Two parallel rods of hardened steel carry a camera and must be locked by hand after each adjustment. Design the piece that presses on them.

The rods are 10 mm thick and 20 apart. They pass through a housing whose top has an open pocket, 22 mm wide along the rods, 60 long across them and 7 deep. The rods' crowns stand 2 mm above its floor. Datum: the middle of the pocket. Two M4 thumb screws, 16 long with 8 mm shoulders, enter threads 21 mm to either side across the rods and 3 mm off centre along them. The threads are 9 deep.

Reckon with 375 N from each screw when tightened by hand. The rods must not be marked. One per machine, six a year.

A plain bar across both rods is enough: 6061-T6, softer than the rods, so it will not mark them. It is milled to 20 x 56 x 6 and drops into the pocket with 1 mm of play at each side along the rods, so it cannot turn.

It rests on the rods' crowns, 2 mm above the floor, and all the screw force goes into the rods. The two 4.5 mm holes are 42 apart and 3 mm off centre, to match the threads.

Each screw pulls 11 mm outside its rod. That bends the bar with 375 x 11 = 4.1 N m, which on 20 x 6 mm gives 34 MPa. The thickness also suits the screws: of their 16 mm, 6 lie in the cap and 2 in the gap, and the last 8 enter the thread without reaching its end.

CAD program (build123d, mm):

```python
"""Pinch cap."""

from build123d import *

UP = (0, 0, 1)
CLEARANCE = {3: 3.4, 4: 4.5, 5: 5.5, 6: 6.6, 8: 9}


def grid(xs, ys, zs):
    """Every point that the given coordinates make; each is a number or several."""
    xs, ys, zs = ([v] if isinstance(v, (int, float)) else v for v in (xs, ys, zs))
    return [(x, y, z) for x in xs for y in ys for z in zs]


def both(half, middle=0):
    return (middle - half, middle + half)


cap_screw = 21


def block(xs, ys, zs, mode=Mode.ADD):
    with Locations(tuple(sum(v) / 2 for v in (xs, ys, zs))):
        Box(*(abs(v[1] - v[0]) for v in (xs, ys, zs)), mode=mode)


def facing(points, way):
    return [Plane(p, z_dir=way).location for p in points]


def bosses(points, way, d, length, mode=Mode.ADD):
    with Locations(*facing(points, way)):
        Cylinder(d / 2, length, align=(Align.CENTER, Align.CENTER, Align.MIN), mode=mode)


def holes(points, way, d, depth):
    bosses(points, way, d, depth, Mode.SUBTRACT)


with BuildPart() as cap:
    block(both(10), both(28), (0, 6))
    holes(grid(3, both(cap_screw), 0), UP, CLEARANCE[4], 6)

result = cap.part
```
